In the stator of a 380 V servo motor, a liner in each of twelve slots keeps the winding off the steel core, which is 104 mm long. Each slot lies between teeth 10 mm wide, from a shoulder at 38 mm radius to a bottom at 53.5 mm beside the teeth, with 0.8 mm corners and a 3.4 mm mouth through which a 3.1 mm needle lays the wire; the stacked sheets are slightly staggered, a wedge 8.8 mm wide later closes the mouth from inside, and at both ends insulating caps give the wire a straight flank of 3.5 mm before it turns. The winding may reach 145 °C, the surface path from wire to core must be at least 3 mm, and 240,000 liners are used a year.

Up to 145 °C calls for class F, so the liner is a laminate: polyester (PET) film for electric strength between aramid papers for heat. It is creased to a channel from strip and cut to length, which needs no mould.

The laminate is 0.3 mm thick, to leave room for copper. The channel is 0.12 mm smaller than the slot all round, so that it slides past the staggered sheets; varnish fills the gap later.

At 111 mm it stands 3.5 mm out of each end of the core, as far as the straight flank of the caps. The path from wire to steel is then 3.5 mm along the liner plus its 0.3 mm edge, 3.8 mm in all.

The channel's edges fold in under the tooth tips and stop at the 3.4 mm mouth, which stays open for the needle. The wedge laps each of these lips by 2.7 mm, so no wire can reach the tips.

The model, in CadQuery:

```python
"""Slot liner."""

import math
import cadquery as cq

SHEET_T = 0.5
SHEETS = 208
STACK_L = SHEET_T * SHEETS
TEETH, TOOTH_W, TOOTH_ROOT = 12, 10, 53.5
HALF_PITCH = 180 / TEETH
SLOT_SHOULDER, SLOT_MOUTH, SLOT_R = 38, 3.4, 0.8
LINER_T, LINER_OVER = 0.3, 3.5  # its overhang, and its lips under the wedge, give 3.8 of creepage from wire to core
LINER_PLAY = 0.12  # for the stagger of the stacked sheets; varnish fills it
LINING = LINER_PLAY + LINER_T


def tan(degrees):
    return math.tan(math.radians(degrees))


def cos(degrees):
    return math.cos(math.radians(degrees))


def turned(point, degrees):
    """A point (x, y, ...) turned about the origin."""
    c, s = math.cos(math.radians(degrees)), math.sin(math.radians(degrees))
    return (point[0] * c - point[1] * s, point[0] * s + point[1] * c, *point[2:])


def corner_arcs(corners):
    """For each corner (x, y) or (x, y, radius) of a closed outline: the corner, or the start, middle and end of its rounding."""
    for before, corner, after in zip(corners[-1:] + corners[:-1], corners, corners[1:] + corners[:1]):
        tip = cq.Vector(*corner[:2])
        if len(corner) == 2:
            yield [tip]
            continue
        a, b = (cq.Vector(*before[:2]) - tip).normalized(), (cq.Vector(*after[:2]) - tip).normalized()
        half, radius = math.acos(a.dot(b)) / 2, corner[2]
        yield [tip + a * (radius / math.tan(half)), tip + (a + b).normalized() * (radius * (1 / math.sin(half) - 1)), tip + b * (radius / math.tan(half))]


def outline(corners):
    """A closed wire through corners (x, y), or (x, y, radius) where a corner is rounded."""
    first, *rest = corner_arcs(corners)
    wire = cq.Workplane("XY").moveTo(first[-1].x, first[-1].y)
    for arc in rest:
        wire = wire.lineTo(arc[0].x, arc[0].y)
        if len(arc) == 3:
            wire = wire.threePointArc((arc[1].x, arc[1].y), (arc[2].x, arc[2].y))
    return wire.close()


def slot_wall(inset):
    """A slot's wall along +X, from its mouth by the tooth's tip and flank round the bottom and back, inset so far."""
    shoulder, flank, root, radius = SLOT_SHOULDER + inset, TOOTH_W / 2 + inset, TOOTH_ROOT - inset, SLOT_R - inset
    side = [(shoulder, -SLOT_MOUTH / 2), (shoulder, flank / cos(HALF_PITCH) - shoulder * tan(HALF_PITCH), radius), turned((root, flank, radius), -HALF_PITCH)]
    return side + [(root / cos(HALF_PITCH), 0, radius)] + [(p[0], -p[1], *p[2:]) for p in side[::-1]]


LINER_L = STACK_L + 2 * LINER_OVER
LINER_SECTION = slot_wall(LINER_PLAY) + slot_wall(LINING)[::-1]

liner = outline(LINER_SECTION).extrude(LINER_L)

result = liner
```
